- The front shell of a toy robot's turning head. It carries the face lamps and lies behind a dark visor.
- Datum: x from the centre plane, v above the floor, z forward of the neck axis (mm).
- Torso: a 26.4 hole on the neck axis, in a wall from v 297.8 to 299.4 whose two halves close round the neck. The head turns in it and must not pull out; the toy, 0.85 kg, gets lifted by its head. Wires pass through the neck.
- Neck ring: silicone, 25.8 inside and 2.65 thick, round the neck between the torso's top and the head's underside. Squeezed about 13%, it holds the head as it is turned.
- Rear shell: meets at z = 0, with 4.95 recesses, 1 deep, and screw holes at (±18.5, 305.6) and (0, 349.5).
- Lamp board with mask: front face at z = 13.4, 2.5 holes at (±21, 321). The lit field spans x ±15.5, v 318 to 341.5.
- Visor: inside half-width 31.1 and depth 35.1 at v = 326. Its lower edge is near v = 311, rising to 314.5 at the middle.
- Ear plugs: 15.7 in diameter, across at v = 322.
- 60,000 a year.

Most of this shell is hidden, so it follows the visor's inside with a gap of 0.25. Only the chin, below the visor's edge, comes out to the visible surface. Injection-moulded ABS gives shell, chin and neck in one piece. The shell is 1.25 thick. Solid as far in as the shell's inside, the chin would be about 3 thick, and 4.85 at the raised tab in its middle. That is too thick beside the shell: the chin would sink on its visible face, and the tab would hold up the cooling. So the chin is cored from inside to 1.6, tab included, up to 1.6 below the visor's edge. The two lower posts run on to this wall, and a web 3 wide ties each to the chin's floor, which it would otherwise barely touch. Their screw holes run on too, to z = 22.6, because solid feet, 5.3 thick, would sink the chin again. Rings about 2 thick remain at the feet, and the pins that core the holes are slender, 23.6 long and 1.8 thick at the root. The mould's first shots must show that the chin's face stays clean there and the pins stay straight.

Half of the neck is moulded on: 26 outside, 22.8 inside for the wires. Its 31 flange lies under the torso's wall and takes the 8 N when the toy is lifted. The squeezed neck ring also pushes it against that wall all the time, with some tens of newtons. Even 100 N in all, 2.5 out from a root 82 round and 1.55 thick, bends it at only 100 × 2.5 / 33 = 8 MPa, which ABS bears. The flange is laid in place before the torso's halves close round the neck.

The face window is 35 by 28.5, so its edge stays outside the lit field. Two posts end at z = 13.4 and take the board's screws. Three more posts stand 1 past the parting and locate the rear shell, which is screwed on from behind. Half bores of 15.8 take the ear plugs.

The part in build123d (millimetres):

```python
"""Head front."""

import math
from bisect import bisect
from collections import namedtuple
from functools import cache
from itertools import accumulate
from build123d import *

FRONT = OUTER = TOP = LEFT = 1
BACK = INNER = BOTTOM = RIGHT = -1
CUT = Mode.SUBTRACT
Skin = namedtuple("Skin", "rows fullness start end")
WALL = 1.6
THIN_WALL = 1.25  # of the curved shell
DRAFT = 1.0
BOSS_DRAFT = 0.6
SKIN_DRAFT = 1.5
END_DRAFT = 0.8
DOME = 0.87  # under 1, a rounded end is fuller than an ellipse
RIB = 1.1  # at its tip
FAR = 60  # beyond every skin
PILOT, CLEAR, WELL = 1.8, 2.5, 4.9
NUT_BOSS, WELL_BOSS, SPIGOT, WELL_FLOOR = 4.8, 7.4, 1, 3
HEAD = Skin(((300.9, -27.5, 27.5, 26, 31.5), (307, -30, 30, 28.5, 33.5), (314, -32, 32, 30, 35.5), (326, -33.3, 33.3, 30.5, 37.3), (360, -33, 33, 20, 34)), 2.2, (1.5, 0.96, 0.96), (35, 0.12, 0.12))
HELMET_INSET, FACE_INSET = 0.6, 2.4
VISOR_EDGE = 311.5
CHIN = [(0, 295), (36, 295), (36, VISOR_EDGE - 1.4), (6.8, VISOR_EDGE - 0.2), (6, 314.5), (0, 314.5)]
CHIN_TAB = [(0, 301.8), (7.6, 301.8), (5.6, 314.1), (0, 314.1)]
FACE_WINDOW = (17.5, 316.5, 345)  # half width, bottom, top
EAR_V = 322
EAR_BORE = 15.8
NECK_D = 26
NECK_FLANGE = 31
HEAD_SCREWS = [(-18.5, 305.6), (18.5, 305.6), (0, 349.5)]
FACE_BOARD_Z, FACE_SCREWS = 10, [(-21, 321), (21, 321)]
MASK_T, BOARD_T = 1.8, 1.6
TORSO_TOP = 299.4


def both(half):
    """A symmetric outline from its half on the +u side, which starts and ends on u = 0."""
    ends = [p for p, q in ((half[0], half[1]), (half[-1], half[-2])) if p[1] != q[1]]
    return [p for p in half if p[0] or p in ends] + [(-p[0], *p[1:]) for p in half[-2:0:-1]]


def rect(u0, u1, v0, v1, r=0):
    return [(u0, v0, r), (u1, v0, r), (u1, v1, r), (u0, v1, r)]


def grown(corners, by):
    """The outline moved outward by a distance."""
    points, out = [Vector(*c[:2]) for c in corners], []
    turn = math.copysign(1, sum(p.cross(q).Z for p, q in zip(points, points[1:] + points[:1])))
    for k, corner in enumerate(corners):
        a, b = (points[k] - points[k - 1]).normalized(), (points[(k + 1) % len(points)] - points[k]).normalized()
        p = points[k] + Vector(a.Y + b.Y, -a.X - b.X) * (turn * by / (1 + a.dot(b)))
        r = corner[2] if len(corner) > 2 else 0
        out.append((p.X, p.Y, r and max(r + by * turn * math.copysign(1, a.cross(b).Z), 0.2)))
    return out


def outline(corners, z=0):
    """A closed wire through the corners; a radius gives way where its sides are short."""
    points, rounds = [Vector(*c[:2], z) for c in corners], []
    for k, corner in enumerate(corners):
        p, r = points[k], corner[2] if len(corner) > 2 else 0
        a, b = points[k - 1] - p, points[(k + 1) % len(points)] - p
        half = math.radians(a.get_angle(b)) / 2
        run = min(r / math.tan(half), 0.49 * min(a.length, b.length))
        middle = p + (a.normalized() + b.normalized()).normalized() * run * (1 - math.sin(half)) / math.cos(half) if r else p
        rounds.append((p + a.normalized() * run, middle, p + b.normalized() * run, r))
    edges = []
    for (a, middle, b, r), following in zip(rounds, rounds[1:] + rounds[:1]):
        if r:
            edges.append(Edge.make_three_point_arc(a, middle, b))
        edges.append(Edge.make_line(b, following[0]))
    return Wire(edges)


def slab(corners, z0, z1, draft=DRAFT, grow=0):
    """The outline at z0, narrowing toward z1 by the draft (widening, if that is negative)."""
    first = outline(grown(corners, grow), z0)
    if not draft:
        return Solid.extrude(Face(first), (0, 0, z1 - z0))
    return Solid.make_loft([first, outline(grown(corners, grow - abs(z1 - z0) * math.tan(math.radians(draft))), z1)], ruled=True)


def peg(at, z0, z1, d, draft=BOSS_DRAFT):
    """A round post of diameter d at z0, narrowing toward z1 by the draft."""
    plane = Plane((*at[:2], z0), x_dir=(0.6, 0.8, 0), z_dir=(0, 0, z1 - z0))
    if not draft:
        return Solid.make_cylinder(d / 2, abs(z1 - z0), plane)
    return Solid.make_cone(d / 2, d / 2 - abs(z1 - z0) * math.tan(math.radians(draft)), abs(z1 - z0), plane)


def lying(flank, at, angle, side=0, inset=0):
    """A flank of (radius, length) turned about an axis in the parting plane, at an angle to u; with a side, only that half. Wide ends are crowned, for draft."""
    ends = []
    for (r, h, *_), out in ((flank[0], -1), (flank[-1], 1)):
        crown = h + out * r * math.tan(math.radians(DRAFT))
        ends.append([(0, crown), (2, crown)] if r > 3 else [(0, h)])
    profile = ends[0] + flank + ends[1][::-1]
    corners = [(r if p[0] else 0, h, edge) for p, (r, h, edge) in zip(profile, grown(profile, -inset))]
    face = Face(outline(corners)).rotate(Axis.Y, 0 if side else 90)
    return Solid.revolve(face, 180 if side else 360, Axis((0, 0, 0), (0, -side or 1, 0))).moved(Location((*at, 0), (0, 0, angle - 90)))


def bar(at, angle, d, start, end, side=0):
    """A round bar that lies in the parting plane."""
    return lying([(d / 2, start), (d / 2, end)], at, angle, side)


def rib(u0, u1, v0, v1, side, tip=0):
    return slab(rect(u0, u1, v0, v1), side * tip, side * FAR, -BOSS_DRAFT)


def within(body, solids):
    return [piece for solid in solids for piece in (solid & body).solids()]


def depth(body, at):
    """How far from the parting the body reaches at a place."""
    return max(abs(point.Z) for point, _ in body.find_intersection_points(Axis((*at[:2], 0), (0, 0, 1))))


def section(v, u0, u1, deep, fullness, side, past, lean, tilt):
    """Half a full-bodied ellipse on the parting, its flanks run on past it. They lean in, and its plane tilts, for draft."""
    middle, half = (u0 + u1) / 2, (u1 - u0) / 2
    lean = min(lean, 0.6 * half / deep)
    fine = []
    for k in range(241):
        c, z = math.cos(k * math.pi / 240), deep * math.sin(k * math.pi / 240) ** (2 / fullness) if 0 < k < 240 else -past
        fine.append((middle + (half - lean * z) * math.copysign(abs(c) ** (2 / fullness), c), z))
    run = [0, *accumulate(math.dist(a, b) for a, b in zip(fine, fine[1:]))]
    marks = [(bisect(run, s := run[-1] * k / 12) - 1, s) for k in range(1, 12)]
    flat = [fine[0], *([p + (q - p) * (s - run[i]) / (run[i + 1] - run[i]) for p, q in zip(fine[i], fine[i + 1])] for i, s in marks), fine[-1]]
    points = [Vector(u, v + tilt * z, side * z) for u, z in flat]
    ways = [Vector(-lean, tilt * up, side * up).normalized() * (run[-1] / 12) for up in (1, -1)]
    return Wire([Edge.make_spline(points, ways, parameters=list(range(13)), scale=False), Edge.make_line(points[-1], points[0])])


def evened(rows, count):
    """Rows at even steps, on curves that pass through the given ones and never overshoot them."""
    steps = [math.hypot(b[0] - a[0], max(abs(q - p) for p, q in zip(a[1:], b[1:]))) for a, b in zip(rows, rows[1:])]
    rates = [[(q - p) / h for p, q in zip(a, b)] for a, b, h in zip(rows, rows[1:], steps)]
    slopes = [rates[0], *([2 * p * q / (p + q) if p * q > 0 else 0 for p, q in zip(a, b)] for a, b in zip(rates, rates[1:])), rates[-1]]
    out = []
    for i in range(count):
        s, k = i * sum(steps) / (count - 1), 0
        while k < len(steps) - 1 and s > steps[k]:
            s, k = s - steps[k], k + 1
        t, h = s / steps[k], steps[k]
        out.append([(1 + 2 * t) * (1 - t) ** 2 * a + t * (1 - t) ** 2 * h * p + t * t * (3 - 2 * t) * b + t * t * (t - 1) * h * q for a, b, p, q in zip(rows[k], rows[k + 1], slopes[k], slopes[k + 1])])
    return out


def rounded(rows, tip, length, width_left, depth_left):
    """The rows drawn in toward one tip, along a full quarter ellipse."""
    first, out = math.asin(min(width_left, depth_left, 0.35)), []
    for v, u0, u1, deep in rows:
        cosine = math.cos(first) * max(1 - abs(v - tip) / length, 0) ** (1 / DOME)
        gone = (1 - (1 - cosine**2) ** (DOME / 2)) / (1 - math.sin(first) ** DOME)
        narrower = (u1 - u0) / 2 * (1 - width_left) * gone
        out.append((v, u0 + narrower, u1 - narrower, deep * (1 - (1 - depth_left) * gone)))
    return out


def shrunk(rows, inset):
    """The rows of a skin that lies inset inside the given one: each of its three edges is the envelope of circles along the old edge."""
    v0, v1, out = rows[0][0] + inset, rows[-1][0] - inset, []
    for k in range(61):
        v = v0 + (v1 - v0) * (0.5 - 0.4995 * math.cos(math.pi * k / 60))
        near = [(r, math.copysign(math.sqrt(inset**2 - (r[0] - v) ** 2), inset)) for r in rows if abs(r[0] - v) < abs(inset)]
        high, low = (max, min) if inset > 0 else (min, max)
        out.append((v, high(r[1] + d for r, d in near), low(r[2] - d for r, d in near), low(r[3] - d for r, d in near)))
    return out


@cache
def form(skin, side, inset=0, past=0):
    """The solid half of a skin on one side of the parting, moved inward by inset; a room reaches past the parting."""
    rows = evened([(*r[:3], r[3 if side < 0 else 4]) for r in skin.rows], 2000)
    rows = rounded(rounded(rows, rows[0][0], *skin.start), rows[-1][0], *skin.end)
    rows = evened(shrunk(rows, inset) if inset else rows, min(max(round((rows[-1][0] - rows[0][0]) / 3), 12), 26))
    sections = []
    for k, row in enumerate(rows):
        a, b = rows[max(k - 1, 0)], rows[min(k + 1, len(rows) - 1)]
        steep = min(math.hypot(1, max(abs(b[1] - a[1]), abs(b[2] - a[2])) / (b[0] - a[0])), 3)
        tilt = math.tan(math.radians(END_DRAFT)) * (1 - 2 * k / (len(rows) - 1))
        sections.append(section(*row, skin.fullness, side, past + 1, math.tan(math.radians(SKIN_DRAFT)) * steep, tilt))
    return Solid.make_loft(sections).split(Plane((0, 0, -side * past), z_dir=(0, 0, side))).solid()


def relief(skin, side, rise, corners, start=4, end=FAR, draft=DRAFT):
    """A raised patch of a skin."""
    return (form(skin, side, -rise) & slab(corners, side * start, side * end, draft)).solids()


def thinned(inset):
    """The inset of a skin that is thinner than the walls round it."""
    return inset * THIN_WALL / WALL


def room(body, side, wall=WALL):
    return body(side, wall, 1)


def mid_wall(body, side, wall=WALL):
    """Reaches half way into the wall, where the posts end."""
    return body(side, wall / 2, 6)


def bosses(places, side, head, gap=0):
    if side == head:
        return [peg(at, side * gap, side * FAR, WELL_BOSS, -BOSS_DRAFT) for at in places]
    posts = [peg(at, head * (gap + SPIGOT), side * FAR, NUT_BOSS, -BOSS_DRAFT) for at in places]
    return posts + [rib(u - 4, u + 4, v - RIB / 2, v + RIB / 2, side, gap) for u, v in places if gap]


def pilot(at, mouth, end):
    return peg(at, mouth, end, PILOT, BOSS_DRAFT)


def screw_holes(places, side, head, body, gap=0):
    if side != head:
        return [pilot(at, head * (gap + SPIGOT), side * min(depth(body, at) - 0.7, 13 - gap)) for at in places]
    return [hole for at in places for hole in (peg(at, side * (gap - 0.5), side * (gap + SPIGOT), NUT_BOSS + 0.15, 0), peg(at, side * gap, side * (gap + WELL_FLOOR + 1), CLEAR, 0),
                                                peg(at, side * (gap + WELL_FLOOR), side * FAR, WELL, -BOSS_DRAFT))]


def helmet(side, inset=0, past=0):
    return form(HEAD, side, thinned(inset) + (FACE_INSET if side == FRONT else HELMET_INSET), past)


def neck(side):
    top = TORSO_TOP - WALL - 0.2
    return lying([(NECK_FLANGE / 2, top - 1.6), (NECK_FLANGE / 2, top - 0.05), (NECK_D / 2, top), (NECK_D / 2, 304)], (0, 0), 90, side)


def head_openings():
    return [bar((0, 0), 90, NECK_D - 2 * WALL, 290, 307), bar((0, EAR_V), 0, EAR_BORE, -40, 40)]


def face_window(grow=0):
    return slab(rect(-FACE_WINDOW[0], FACE_WINDOW[0], *FACE_WINDOW[1:], 5), 12, FAR, -DRAFT, grow)


def behind_chin(wall):
    """All that lies deeper than wall behind the chin's visible face."""
    return form(HEAD, FRONT, HELMET_INSET + wall, 6)


def chin_core():
    """Leaves the chin, and the tab on it, one WALL thick."""
    return [*within(behind_chin(WALL), [slab(both(CHIN), -1, FAR, grow=0.1 - WALL)]), *relief(HEAD, FRONT, 1.2 - WALL, grown(both(CHIN_TAB), -WALL))]


with BuildPart() as head:
    add([helmet(FRONT), neck(FRONT), *within(form(HEAD, FRONT, HELMET_INSET), [slab(both(CHIN), -1, FAR, grow=0.1)]), *relief(HEAD, FRONT, 1.2, both(CHIN_TAB), 20)])
    add([room(helmet, FRONT), *head_openings(), face_window()], mode=CUT)
    add(chin_core(), mode=CUT)
    low, high = HEAD_SCREWS[:2], HEAD_SCREWS[2:]  # the low posts stand on the chin's wall
    inside = mid_wall(helmet, FRONT)
    mask_top = FACE_BOARD_Z + BOARD_T + MASK_T
    add(within(inside, bosses(high, FRONT, BACK) + [peg(at, mask_top, FAR, NUT_BOSS, -BOSS_DRAFT) for at in FACE_SCREWS]))
    add(within(behind_chin(WALL / 2), bosses(low, FRONT, BACK) + [rib(u - 1.5, u + 1.5, v - 3, v, FRONT) for u, v in low]))  # webs tie them to the floor
    add(screw_holes(high, FRONT, BACK, inside) + [pilot(at, mask_top, mask_top + 6.5) for at in FACE_SCREWS], mode=CUT)
    add([pilot(at, -SPIGOT, depth(behind_chin(WALL), at) - 0.7) for at in low], mode=CUT)  # on to the chin's wall, so that no solid foot sinks it

result = head.part
```
